Turning body of a classroom robot arm; it houses the electronics and carries the shoulder. Datum: turning axis, and z = 0 at the underside.

- Runs on a ring seat of 44 to 47 mm radius and round a 14 mm post ending at z = 3.8, under a 19 mm keeper.
- Base servo, output down at (25, 0): case 22.5 x 12 mm, ears against z = 0, ear holes at (25, −8.65) and (25, 19.15). Its lead leaves the case's end at y = −6, z = 10.9.
- Shoulder bracket standing at z = 2.2, screwed from below at (−30, 4) and (−17, 4), with a 3.3 mm peg hole, 2.4 mm deep, at (−24, −1). Its worm, 14 mm across, lies along y = 0 at z = 20.6.
- Battery 42 x 25.5 x 16.5 mm, centred at (−2.5, 25.2).
- Circuit board, underside at z = 11, screws at (−30.5, −16.5), (−5, −36.5) and (38, −13). Its USB-C mouth is at (43.4, 0), z = 14.3.
- Slide switch 12.7 x 6.9 x 8 mm at 48°, z = 14.9, lever outward.
- Lid from z = 19.8 to 22.2, screwed at (15.3, 9.5) and (−32, 19), where its bosses reach down to z = 18.4. A tongue under it keeps the switch in its pocket. Its slot for the arm has an edge at y = −11.4, and the elbow servo's flat lead, 1.1 mm thick, goes down beside that edge.
- Tilt load 0.10 N m. Outside diameter up to 105 mm. 100 a year.

This is a housing and a bearing in one. I print it in PLA standing on its floor, which makes the sliding face flat. Supports are needed only in the back windows and the switch pocket.

The drum is 97 mm across with a 4.5 mm wall. The floor is 2.2 mm thick, 1.2 mm under the battery, and is built up where it works. A boss round the post makes the bearing 3.6 mm long. Two bosses, 4.2 mm high, give the servo's screws enough depth.

The servo's opening is 5.3 mm wider than its case, with a notch for the lead. The servo comes up to one side and then slides under its bosses.

A cradle locates the battery. Posts carry the board and lid screws, and ribs round the wall carry the lid. The switch slides into a pocket from inside, and only its lever passes the wall. Of the three bevelled windows at the back, the middle one opens onto the USB-C socket.

The model, in CadQuery:

```python
"""Drum. Heights are from the table under the arm: the drum's underside, the brief's z = 0, is at z = 22.4 here."""

import math
import cadquery as cq

PUSH = 0.15  # a side, between printed pieces that stand still
RUN = 0.2  # a side, in printed bearings
SLIDE = 0.3  # between printed faces that pass each other
EDGE = 0.4  # broken edges and lead-ins
PILOT_D = 1.6
PILOT_DEPTH = 6.5
CLEAR_D = 2.3
PEG_D, PEG_H = 3, 2  # locating pegs
SERVO_L, SERVO_W, SERVO_AXIS = 22.5, 12, 6
EAR_T = 2.5
EAR_PITCH = 27.8
SERVO_MID = SERVO_AXIS - SERVO_L / 2
NEAR_HOLE, FAR_HOLE = SERVO_MID + EAR_PITCH / 2, SERVO_MID - EAR_PITCH / 2
POCKET = SERVO_W / 2 + PUSH
MODULE = 1
WORM_MID = 19.6
RING_TEETH = 68
BASE_PINION_TEETH = 18
BASE_PINION_AT = (RING_TEETH - BASE_PINION_TEETH) * MODULE / 2
PLINTH_TOP = 22
SEAT_RISE = 0.4
POST_D = 14
RETAINER_D = 19
DRUM_R, DRUM_BORE_R, DRUM_FLAT, DRUM_EDGE = 48.5, 44, -41, 0.8
DRUM_BOTTOM, FLOOR, DECK, LID_T = PLINTH_TOP + SEAT_RISE, 24.6, 44.6, 2.4
LID_UNDER = DECK - LID_T
BUSH_TOP = 26  # the drum's bearing on the post
VENT_R, VENT_BEVEL, VENT_ANGLE = 1.3, 1.2, 23
VENT_MIDDLE = [(-15.5, 39), (15.5, 39), (0, 28.8)]  # centres of the corners: along the wall, height
VENT_SIDE = [(-5.3, 28.2), (7, 28.2), (-5.3, 35.6)]
LID_SCREWS = [(15.3, 9.5), (-32, 19)]
LID_BOSS = 1.4
BOSS_D = 6
EAR_BOSS_H, SERVO_ASIDE, LEAD_W, LEAD_SLIT = 4.2, 5, 4, 1.9  # for the base servo's screws, and the ways of the flat leads
LID_RIBS, RIB_W = [75, 105, 150, 215, 255, 300], 2  # angles
BATTERY_SIZE, BATTERY_AT, CRADLE_H = (42, 25.5, 16.5), (-2.5, 25.2), 8  # two 802540 pouch cells with their sleeve
BAY_FLOOR = FLOOR - 1
SWITCH_SIZE = (12.7, 6.9, 8)
SWITCH_LEVER = (4, 3, 4)
SWITCH_TRAVEL = 4
SWITCH_R, SWITCH_ANGLE, SWITCH_Z = 38.3, 48, 37.3
BOARD_Z = 33.4
BOARD_SCREWS, BOARD_REST = [(-30.5, -16.5), (-5, -36.5), (38, -13)], (39.5, 0)
SHOULDER_X = -27
SIDE = 11
PLATE_T = 3.5
INSIDE = SIDE - PLATE_T
NECK_FROM = -11.3
FOOT_SCREWS = [(-3, -4), (10, -4)]
FOOT_PEG = (3, 1)


def level(z):
    return cq.Workplane("XY", origin=(0, 0, z))


def polar(r, degrees):
    return r * math.cos(math.radians(degrees)), r * math.sin(math.radians(degrees))


def wall(r, degrees, z=0):
    """A workplane that faces outward, x along the wall and y up."""
    return cq.Workplane(cq.Plane((*polar(r, degrees), z), (*polar(1, degrees + 90), 0), (*polar(1, degrees), 0)))


def span(plane, x0, x1, y0, y1):
    """A rectangle between limits."""
    return plane.center((x0 + x1) / 2, (y0 + y1) / 2).rect(abs(x1 - x0), abs(y1 - y0))


def pilots(points, z):
    return level(z).pushPoints(points).circle(PILOT_D / 2).extrude(-PILOT_DEPTH)


drum = (
    level(DRUM_BOTTOM)
    .circle(DRUM_R)
    .extrude(DECK - DRUM_BOTTOM)
    .faces(">Z")
    .edges()
    .chamfer(DRUM_EDGE)
    .rotate((0, 0, 0), (0, 0, 1), 180)  # the seam goes opposite the vents
)
flat_y = math.sqrt(DRUM_BORE_R**2 - DRUM_FLAT**2)
drum = drum.cut(
    level(FLOOR)
    .moveTo(DRUM_FLAT, -flat_y)
    .threePointArc((DRUM_BORE_R, 0), (DRUM_FLAT, flat_y))
    .close()
    .extrude(DECK - FLOOR)
)

# Three bevelled triangular windows in the back of the drum
for angle, centres in ((0, VENT_MIDDLE), (-VENT_ANGLE, VENT_SIDE), (VENT_ANGLE, [(-s, z) for s, z in VENT_SIDE])):
    drum = drum.cut(wall(DRUM_R + 1, angle).polyline(centres).close().offset2D(VENT_R).extrude(-10))
outside = max(drum.faces("%CYLINDER").vals(), key=lambda face: face.Area())
drum = drum.newObject([edge for wire in outside.innerWires() for edge in wire.Edges()]).chamfer(VENT_BEVEL)

# Bearing on the plinth's post
drum = drum.union(level(FLOOR).circle(RETAINER_D / 2).extrude(BUSH_TOP - FLOOR))
drum = (
    drum.copyWorkplane(cq.Workplane(cq.Plane((0, 0, DRUM_BOTTOM), (1, 0, 0), (0, 0, -1))))
    .pushPoints([(0, 0)])
    .cskHole(POST_D + 2 * RUN, POST_D + 2 * (RUN + EDGE), 90, BUSH_TOP - DRUM_BOTTOM)
)

# The base servo hangs through the floor by its ears; it comes up to one side, with its lead in a notch, and slides under its bosses
ears = [(BASE_PINION_AT, -x) for x in (NEAR_HOLE, FAR_HOLE)]
drum = (
    drum.union(level(FLOOR).pushPoints(ears).circle(BOSS_D / 2 - EDGE).extrude(EAR_BOSS_H))
    .cut(
        span(
            level(DRUM_BOTTOM),
            BASE_PINION_AT - POCKET,
            BASE_PINION_AT + POCKET + SERVO_ASIDE,
            -SERVO_AXIS - PUSH,
            SERVO_L - SERVO_AXIS + PUSH,
        ).extrude(CRADLE_H)
    )
    .cut(
        level(DRUM_BOTTOM)
        .center(BASE_PINION_AT + SERVO_ASIDE, -SERVO_AXIS)
        .rect(LEAD_W, 2 * LEAD_W)
        .extrude(CRADLE_H)
    )
    .cut(pilots(ears, DRUM_BOTTOM + PILOT_DEPTH))
)

# Seat of the shoulder bracket
drum = drum.union(
    level(FLOOR)
    .center(SHOULDER_X + FOOT_PEG[0], -FOOT_PEG[1])
    .circle(PEG_D / 2)
    .extrude(PEG_H)
    .faces(">Z")
    .edges()
    .chamfer(EDGE)
).cut(
    level(DRUM_BOTTOM)
    .pushPoints([(SHOULDER_X + x, -z) for x, z in FOOT_SCREWS])
    .circle(CLEAR_D / 2)
    .extrude(FLOOR - DRUM_BOTTOM)
)

# The cheek shields the worm; the elbow lead is laid in from above, between it and the lid
drum = drum.union(
    span(
        level(FLOOR),
        SHOULDER_X + NECK_FROM,
        SHOULDER_X + WORM_MID - EAR_T,
        LEAD_SLIT - SIDE - EDGE,
        -INSIDE,
    ).extrude(DECK - EDGE - FLOOR)
)

# Posts and ribs under the lid and the board
drum = drum.union(level(FLOOR).pushPoints(LID_SCREWS).circle(BOSS_D / 2).extrude(LID_UNDER - LID_BOSS - FLOOR))
rib = level(FLOOR).center(DRUM_BORE_R, 0).rect(2 * RIB_W, RIB_W).extrude(LID_UNDER - FLOOR)
for angle in LID_RIBS:
    drum = drum.union(rib.rotate((0, 0, 0), (0, 0, 1), angle))
drum = (
    drum.union(level(FLOOR).pushPoints(BOARD_SCREWS).circle(BOSS_D / 2 - EDGE).extrude(BOARD_Z - FLOOR))
    .union(level(FLOOR).center(*BOARD_REST).rect(RIB_W, 2 * RIB_W).extrude(BOARD_Z - FLOOR))
    .cut(pilots(LID_SCREWS, LID_UNDER - LID_BOSS))
    .cut(pilots(BOARD_SCREWS, BOARD_Z))
)

# Battery cradle
drum = (
    drum.union(
        level(FLOOR)
        .center(*BATTERY_AT)
        .rect(BATTERY_SIZE[0] + 2 * (SLIDE + RIB_W), BATTERY_SIZE[1] / 3)
        .extrude(CRADLE_H)
    )
    .union(
        level(FLOOR)
        .center(*BATTERY_AT)
        .rect(BATTERY_SIZE[0] / 5, BATTERY_SIZE[1] + 2 * (SLIDE + RIB_W))
        .extrude(CRADLE_H)
    )
    .cut(
        level(BAY_FLOOR)
        .center(*BATTERY_AT)
        .rect(BATTERY_SIZE[0] + 2 * SLIDE, BATTERY_SIZE[1] + 2 * SLIDE)
        .extrude(DECK - BAY_FLOOR)
    )
)

# The power switch slides into the far wall, and its lever stands out of it
length, width, height = SWITCH_SIZE
drum = (
    drum.union(
        span(
            level(FLOOR).transformed(rotate=(0, 0, SWITCH_ANGLE)),
            SWITCH_R,
            DRUM_BORE_R + 1,
            -length / 2 - RIB_W,
            length / 2 + RIB_W,
        ).extrude(LID_UNDER - FLOOR)
    )
    .cut(
        span(
            level(SWITCH_Z - width / 2).transformed(rotate=(0, 0, SWITCH_ANGLE)),
            SWITCH_R,
            SWITCH_R + height + PUSH,
            -length / 2 - PUSH,
            length / 2 + PUSH,
        ).extrude(width + SLIDE)
    )
    .cut(
        wall(SWITCH_R, SWITCH_ANGLE, SWITCH_Z)
        .rect(SWITCH_LEVER[0] + SWITCH_TRAVEL + 2 * EDGE, SWITCH_LEVER[1] + 2 * EDGE)
        .extrude(DRUM_R - SWITCH_R + 1)
    )
)

result = drum
```
